Vent and drain plugs on an oil radiator need a threaded seat on the header pipe. The pipe is 88.9 mm in diameter, with a 19.1 mm hole through its wall. Heights count outward from the pipe's surface at that hole.

The plug has a G 1/2 thread (20.955 mm, pitch 1.814 mm) that starts 3 mm under its head and ends at 16 mm. The head is a 36 mm hexagon. An O-ring of 22 mm bore and 3 mm cord seals it and should be squeezed by 20 to 25%. The plug is tightened to 50 N m, and the head must stop on metal, not on rubber.

Oil is at 100 kPa and up to 105 °C. The seat may stand 38 mm high at most. The thread must survive attachment to the pipe, with no cutting afterwards that could drop chips inside. We use 6,000 a year.

The socket has to weld to the pipe, so it is S235 and not free-cutting steel. It is turned from 36 mm bar, with seat, recess and thread cut in one chucking to keep them square to each other. The foot is then milled to the pipe's radius.

The recess is 28 mm across and 2.3 mm deep, which squeezes the 3 mm cord by 23%. Outside it a flat steel ring, 28 to 35 mm in diameter, stops the plug's head. Tightening pulls 50/(0.2 × 0.021) = 12 kN, or about 35 MPa on that ring.

The thread runs to 19 mm below the seat, 3 mm past the plug's tip. A small countersink starts it below the recess floor. With the seat 23 mm up, the last 4 mm above the pipe are plain, which keeps the thread off the weld. The 19.1 mm bore equals the pipe's hole, so a pin through both aligns them.

CAD program (CadQuery, mm):

```python
"""Socket. The saddle lies on the pipe, whose crown runs along x on z = 0."""

import cadquery as cq

PIPE_D = 88.9
PIPE_R = PIPE_D / 2
EDGE = 0.5  # broken edges
THREAD_D = 20.955
PORT_D = 19.1  # the thread's core, through socket and pipe: a pin aligns them for welding
SOCKET_D = 36
SOCKET_H = 23
SOCKET_SINK = 0.5  # the thread starts under the recess
THREAD_DEPTH = 19  # from the seat
RING_BORE = 22
RING_CORD = 3
RECESS_D = RING_BORE + 2 * RING_CORD
RECESS_DEPTH = 2.3  # sets the O-ring's squeeze, as the plug's head lands on steel, at 50 N m

pipe = cq.Workplane("YZ").center(0, -PIPE_R).circle(PIPE_R).extrude(PIPE_D / 2, both=True)

socket = (
    cq.Workplane("XY")
    .cylinder(2 * SOCKET_H, SOCKET_D / 2)
    .faces(">Z")
    .edges()
    .chamfer(EDGE)
    .cut(pipe)
    .faces(">Z")
    .workplane()
    .cboreHole(PORT_D, RECESS_D, RECESS_DEPTH)
    .faces(">Z")
    .workplane(offset=-RECESS_DEPTH)
    .cskHole(THREAD_D, THREAD_D + 2 * SOCKET_SINK, 90, depth=THREAD_DEPTH - RECESS_DEPTH)
)

result = socket
```
